A child slides this battery into a toy quadcopter from the rear, and it must hold through a 1 m fall, come out without tools and refuse to go in back to front. The part holds a lithium cell of 16 x 33.5 x 7.5 mm, whose front 4 mm is a narrower protection board with a soldered socket, 8 mm wide, 4 mm long and 5 mm high. A foam pad of 10 x 20 x 0.9 mm under the rear of the cell, squeezed to 0.65 mm, keeps it clear of the floor. A separate lid will close the top. The tunnel is 18.4 mm wide, 9.8 mm high above its rails and 41.1 mm deep; y runs forward from its mouth. Two pairs of rails, at y 5.9 to 11.9 and 18.5 to 24.5, reach in to 8.05 mm from the middle. A third pair, at y 30.6 to 36.5, reaches in to 3.2 mm. All are 1.1 mm thick and open below, where a thumb can reach. The socket's centre sits 5.1 mm above the rails, facing forward. Grooves in its two sides and its underside, 0.7 mm deep and 0.9 mm wide, start 0.5 mm behind its face and take the part's front wall; the tunnel's end is open in front of the socket. 200,000 a year.

The case is a tray, 18 mm wide and 40.9 mm long with 0.7 mm walls, injection moulded in PP because its latch must bend many times.

The latch is a tongue cut out of the floor, 12 mm wide and 0.9 mm thick. Two square barbs, 0.8 mm deep, drop in front of the third pair of rails with 0.15 mm of play. Being square, they don't cam out under a blow. A thumb presses the ribbed key between them. The barbs sit 11.7 mm from the root, so lifting them 0.8 mm strains the ribbed tongue by 3 x 0.8 x 0.89 / 11.7² = 1.6 %.

Three ribs under the rear end give the thumb a grip for pulling. They are 17.6 mm wide, so they strike the first rails if the battery is turned round.

Inside, two ribs stop the cell's shoulders, so in a crash the cell doesn't push on the socket's soldered tails. The socket slides down a notch in the front wall. The nose is chamfered below, to ride up onto the rails.

The model, in build123d:

```python
"""Battery case, where it sits in the toy: the tunnel's mouth is at y = -23.5 and the rails' tops are at z = 7.1."""

import math
from build123d import *

WALL = 0.7  # the case's walls and floor
LEAN = math.tan(math.radians(0.7))  # draft
PLAY = 0.1  # between mouldings that lie in each other
BODY_HALF_Y = 23.5
BODY_Z = 6.4
BAY_HALF, BAY_TOP, BAY_FRONT = 9.2, 16.9, 17.6
LEDGE_X = 3.2
CASE_HALF, CASE_Z, CASE_TOP, CASE_FRONT, CASE_REAR = BAY_HALF - 0.2, BODY_Z + WALL, BAY_TOP - 0.25, BAY_FRONT - PLAY, PLAY - BODY_HALF_Y
CASE_SEAM, NOSE_CHAMFER = CASE_TOP - 1.05, 0.6
WELD_DEPTH = 0.6
CELL_L = 33.5
CELL_T = 7.5
CELL_BOARD_L = 4
CELL_Y, CELL_Z = CASE_REAR + WALL + 2 * PLAY + CELL_L / 2, CASE_TOP - WALL - CELL_T
THUMB_RIB_PITCH, THUMB_RIB_H = 1.7, 1.1
LATCH_W, LATCH_T, LATCH_SLOT, LATCH_ROOT_Y, LATCH_Y, LATCH_TIP_Y = 12, 0.9, 1, 1.5, 13.2, 15.3
LATCH_BARB = 0.8
LATCH_KEY_W = 5
LATCH_KEY_H = 1.5
LATCH_PAD, LATCH_SPINE_H = (15, 9), 0.6  # the pad passes between the rails
CONTACT_SIZE = (8, 4, 5)
CONTACT_Z = CELL_Z + CELL_T / 2
SOCKET_GROOVE = 0.7
DOWN = (Align.CENTER, Align.CENTER, Align.MAX)


def rounded(width, length, radius, at=(0, 0)):
    def outline(grow):
        with BuildSketch() as sketch, Locations(at):
            if radius:
                RectangleRounded(width + 2 * grow, length + 2 * grow, radius + grow)
            else:
                Rectangle(width + 2 * grow, length + 2 * grow)
        return sketch.sketch

    return outline


def tiers(outline, *levels):
    """Sections of one outline at (height, offset), for a loft."""
    return [Pos(0, 0, z) * outline(grow) for z, grow in levels]


def drafted(outline, z0, z1, grow=0.0):
    """The ends of a wall that draws in from z0 toward z1."""
    return tiers(outline, (z0, grow), (z1, grow - LEAN * abs(z1 - z0)))


def case_outline(grow):
    return rounded(2 * CASE_HALF, CASE_FRONT - CASE_REAR, 1.2, (0, (CASE_FRONT + CASE_REAR) / 2))(grow)


def socket_notch():
    """The notch in the case's front wall, down which the socket's grooves slide."""
    return rounded(CONTACT_SIZE[0] - 2 * SOCKET_GROOVE + 2 * PLAY, 2 * WALL + 1, 0, (0, CASE_FRONT - 0.5)), CONTACT_Z - CONTACT_SIZE[2] / 2 + SOCKET_GROOVE - PLAY / 2


floor, (notch, sill), shoulder = CASE_Z + WALL, socket_notch(), CELL_Y + CELL_L / 2 - CELL_BOARD_L
with BuildPart() as case:
    loft(drafted(case_outline, CASE_SEAM, CASE_Z), ruled=True)
    loft(drafted(case_outline, CASE_SEAM, floor, -WALL), ruled=True, mode=Mode.SUBTRACT)
    # the nose's lower edge is chamfered, and filled behind
    nose = CASE_FRONT - LEAN * (CASE_SEAM - CASE_Z)
    with BuildSketch(Plane.YZ), Locations((nose - WALL + PLAY, floor - PLAY)):
        Polygon((0, 0), (0, NOSE_CHAMFER), (-NOSE_CHAMFER, 0), align=None)
    extrude(amount=CASE_HALF - WALL - 0.3, both=True)
    with BuildSketch(Plane.YZ), Locations((nose - NOSE_CHAMFER, CASE_Z)):
        Polygon((0, 0), (1, 0), (1, 1), align=None)
    extrude(amount=CASE_HALF, both=True, mode=Mode.SUBTRACT)
    loft(drafted(notch, CASE_SEAM, sill), ruled=True, mode=Mode.SUBTRACT)
    # two ribs stop the cell's shoulders, so that a crash doesn't load the socket's tails
    for side in (1, -1):
        loft(drafted(rounded(1.3, WALL, 0, (side * (CASE_HALF - WALL - 0.5), shoulder + 2 * PLAY + WALL / 2)), floor, CASE_SEAM - 2 * WELD_DEPTH, 0.04), ruled=True)
    # the latch: a tongue with a spine and a pad under its root, a barb at each side of its tip, and a ribbed key between them
    with BuildSketch(Plane.YZ):
        top = CASE_Z + LATCH_T  # but under the cell's shoulder, where the tongue needs room to rise
        Polygon((LATCH_ROOT_Y - 2, floor), (LATCH_TIP_Y, floor), (LATCH_TIP_Y, top), (shoulder + 1, top), (shoulder, top - PLAY), (LATCH_ROOT_Y, top), align=None)
    extrude(amount=LATCH_W / 2, both=True)
    with BuildSketch(Plane.XY.offset(CASE_Z)):
        with Locations((0, LATCH_ROOT_Y)):
            Rectangle(LATCH_KEY_W, LATCH_TIP_Y - LATCH_ROOT_Y, align=(Align.CENTER, Align.MIN))
            Rectangle(*LATCH_PAD, align=(Align.CENTER, Align.MAX))
    extrude(amount=-LATCH_SPINE_H)
    with BuildSketch(Plane.XY.offset(CASE_Z)), Locations((0, LATCH_ROOT_Y)):
        Rectangle(LATCH_W + 2 * LATCH_SLOT, LATCH_TIP_Y - LATCH_ROOT_Y + LATCH_SLOT, align=(Align.CENTER, Align.MIN))
        Rectangle(LATCH_W, LATCH_TIP_Y - LATCH_ROOT_Y, align=(Align.CENTER, Align.MIN), mode=Mode.SUBTRACT)
    extrude(amount=LATCH_T, mode=Mode.SUBTRACT)
    for x in (LEDGE_X, -LATCH_W / 2):
        with BuildSketch(Plane.YZ.offset(x)):
            Polygon((LATCH_Y, CASE_Z), (LATCH_Y, CASE_Z - LATCH_BARB), (LATCH_Y + 0.4, CASE_Z - LATCH_BARB), (LATCH_TIP_Y, CASE_Z), align=None)
        extrude(amount=LATCH_W / 2 - LEDGE_X)
    with Locations((0, LATCH_TIP_Y - WALL / 2 - THUMB_RIB_PITCH, CASE_Z)), GridLocations(0, THUMB_RIB_PITCH, 1, 3):
        Box(LATCH_KEY_W, WALL, LATCH_KEY_H, align=DOWN)
    # ribs for the thumb under the rear end; they strike the first rails if the battery is offered back to front
    with Locations((0, CASE_REAR + 1.5 + THUMB_RIB_PITCH, CASE_Z)), GridLocations(0, THUMB_RIB_PITCH, 1, 3):
        Box(2 * CASE_HALF - 0.4, WALL, THUMB_RIB_H, align=DOWN)

result = case.part
```
